- Closes the rear of a robot's elbow, 122 × 168 mm with 44 mm corners, and carries a belt drive's motor and two bearings. Datum: the main axis in the elbow's rear face; the outline's middle lies 29 mm below.
- Elbow: M5 threads at (±41, 34) and (±47, −56); 5 mm pins at (±51, −14).
- On the axis, outward from the face: bearing 72 × 9 mm with a 2.5 mm spring behind it (200 N); bearing 52 × 7 mm from 15.5 to 22.5 mm, held both ways; then a cable gland, M32 × 1.5, thread 6 mm long.
- Motor: 60 mm square, 82.5 mm across its rounded corners, pilot 50 mm, four M5 on 70 mm, 68.5 mm below the axis, its face 14 mm out. It must shift 3 mm either way to tension the belt to 85 N; the two strands then pull on it with about 170 N.
- A cable clip with an M6 screw hangs under the lower edge.
- A cover fits over the back: M4 at (±53, 10) and (±50, −82).
- Temperature up to 60 °C. Yearly need: 1,200.

Both bearings must share an axis, and the motor must slide square to it. Milling bearing seats, slots and pin holes from one 30 mm plate of 6061-T6 in one clamping secures the shared axis and the slots' place. The floor on which the motor slides is milled from the other side, with the plate lying flat on its inner face, so that it comes out square to that axis.

From the inside, the 72 mm seat is 11.5 mm deep, for bearing and spring. Behind it the second seat is bored to 51.97 mm, so it still grips when the aluminium warms. A groove for a snap ring holds that bearing against its shoulder. Behind a 2.5 mm relief, the M32 thread fills what remains.

From the outside, a recess 64 × 67 mm and 16 mm deep puts the motor's face at 14 mm. Its straight ends leave 0.5 mm beyond the motor's travel. Its corners have a 5 mm radius, which clears the motor's corners by 0.3 mm at the end of that travel; a 7 mm radius would catch them after 2.7 mm of the 3 mm. The pilot runs in a 50.2 mm slot and the screws in four 5.5 mm slots. Threads in the plate could not move with the motor, so pockets on the inside hold two loose threaded bars, and the screws clamp a 5 mm web between motor and bars. An M6 thread in the lower edge takes a cable clip.

The model, in CadQuery:

```python
"""A4 motor plate."""

import math
import cadquery as cq

PITCH = {3: 0.5, 4: 0.7, 5: 0.8, 6: 1, 8: 1.25, 10: 1.5, 12: 1.75, 16: 2}
CLEAR = {3: 3.4, 4: 4.5, 5: 5.5, 6: 6.6, 8: 9, 10: 11, 12: 13.5, 16: 17.5}
WARM_PRESS = 0.03  # on a bearing's seat in aluminium, N7: it still grips at 60 C
A4_MOTOR_PILOT, A4_MOTOR_CIRCLE = 50, 70
A4_CENTRES = 68.5
A4_MOTOR_Z = 14
A4_MOTOR_TRAVEL = 6
A4_BEARING = (55, 72, 9)  # 6811
A4_SPRING_GAP = 2.5
A4_SEAT_L = A4_BEARING[2] + A4_SPRING_GAP
GUIDE_BEARING, GUIDE_BEARING_Z = (40, 52, 7), 15.5  # 6808
SNAP_GROOVE = (53.5, 1.6)
GLAND_M = 32
TAIL_T, TAIL_SIZE, TAIL_CORNER, TAIL_DROP, TAIL_EDGE = 30, (122, 168), 44, 29, 0.5
TAIL_SCREWS, TAIL_PINS = [(41, 34), (-41, 34), (47, -56), (-47, -56)], [(51, -14), (-51, -14)]
TAIL_COVER_SCREWS = [(53, 10), (-53, 10), (50, -82), (-50, -82)]
CLIP_SEAT = (0, -TAIL_SIZE[1] / 2 - TAIL_DROP, 8.5)  # under the plate, for the cable clip
NUT_BAR_SPAN = (20, 39)
NUT_BAR_L = 62
NUT_BAR_Z = 9


def panel(width, height, radius, z0, z1, x=0, y=0):
    """A block from z0 to z1 with rounded upright edges."""
    return (
        cq.Workplane("XY", origin=(x, y, z0))
        .rect(width, height)
        .extrude(z1 - z0)
        .edges("|Z")
        .fillet(radius)
    )


def turned(profile):
    """A profile of (radius, z), revolved about z."""
    return cq.Workplane("XZ").polyline(profile).close().revolve(360, (0, 0, 0), (0, 1, 0))


tail = panel(*TAIL_SIZE, TAIL_CORNER, 0, TAIL_T, 0, -TAIL_DROP)
tail = tail.faces(">Z").edges().chamfer(TAIL_EDGE)

# Bearing seats, snap ring groove and gland thread
seat_r = A4_BEARING[1] / 2
guide_r = (GUIDE_BEARING[1] - WARM_PRESS) / 2
groove_r = SNAP_GROOVE[0] / 2
guide_end = GUIDE_BEARING_Z + GUIDE_BEARING[2]
tail = tail.cut(turned([
    (0, -0.05),
    (seat_r + 1.05, -0.05),
    (seat_r, 1),
    (seat_r, A4_SEAT_L),
    (guide_r + 0.5, A4_SEAT_L),
    (guide_r, A4_SEAT_L + 0.5),
    (guide_r, GUIDE_BEARING_Z - SNAP_GROOVE[1]),
    (groove_r, GUIDE_BEARING_Z - SNAP_GROOVE[1]),
    (groove_r, GUIDE_BEARING_Z),
    (guide_r, GUIDE_BEARING_Z),
    (guide_r, guide_end),
    (24, guide_end),
    (24, guide_end + 2.5),
    (GLAND_M / 2, guide_end + 2.5),
    (GLAND_M / 2, TAIL_T + 0.5),
    (0, TAIL_T + 0.5),
]))

# The motor slides in its recess to tension the belt; its screws pass slots and draw on two nut bars.
tail = tail.cut(panel(64, 67, 5, A4_MOTOR_Z, TAIL_T, 0, -A4_CENTRES))  # a corner radius over 6 mm would catch the motor's corners

pilot_d = A4_MOTOR_PILOT + 0.2
tail = tail.cut(
    cq.Workplane("XY", origin=(0, -A4_CENTRES, 0))
    .slot2D(pilot_d + A4_MOTOR_TRAVEL, pilot_d, 90)
    .extrude(A4_MOTOR_Z + 1)
)

play = 0.5
bar_x = sum(NUT_BAR_SPAN) / 2
bar_width = NUT_BAR_SPAN[1] - NUT_BAR_SPAN[0] + 2 * play
bar_length = NUT_BAR_L + A4_MOTOR_TRAVEL + 2 * play
for x in (bar_x, -bar_x):
    tail = tail.cut(panel(bar_width, bar_length, 5 + play, 0, NUT_BAR_Z, x, -A4_CENTRES))

screw_spacing = A4_MOTOR_CIRCLE / math.sqrt(2)
tail = tail.cut(
    cq.Workplane("XY", origin=(0, -A4_CENTRES, NUT_BAR_Z))
    .rarray(screw_spacing, screw_spacing, 2, 2)
    .slot2D(CLEAR[5] + A4_MOTOR_TRAVEL, CLEAR[5], 90)
    .extrude(A4_MOTOR_Z + 1 - NUT_BAR_Z)
)

# Screw holes
tail = tail.cut(
    cq.Workplane("XY").pushPoints(TAIL_SCREWS).circle(CLEAR[5] / 2).extrude(TAIL_T)
)

# M4 threads for the cover, 13 deep
core = 3.3 / 2
deep = 13 + 3 * PITCH[4]
cover_hole = turned([(0, -deep - 0.6 * core), (core, -deep), (core, -13), (2, -13), (2, 0.5), (0, 0.5)])
for x, y in TAIL_COVER_SCREWS:
    tail = tail.cut(cover_hole.translate((x, y, TAIL_T)))

# Reamed pin holes, 9 deep
pin_r = 5.02 / 2
core = pin_r - 0.04
deep = 9 + 1.5
pin_hole = turned([(0, -0.5), (pin_r, -0.5), (pin_r, 9), (core, 9), (core, deep), (0, deep + 0.6 * core)])
for x, y in TAIL_PINS:
    tail = tail.cut(pin_hole.translate((x, y, 0)))

# M6 thread for the cable clip, through to the motor's pilot
tail = tail.cut(cq.Workplane("XZ", origin=CLIP_SEAT).circle(6 / 2).extrude(-17.1))

result = tail
```
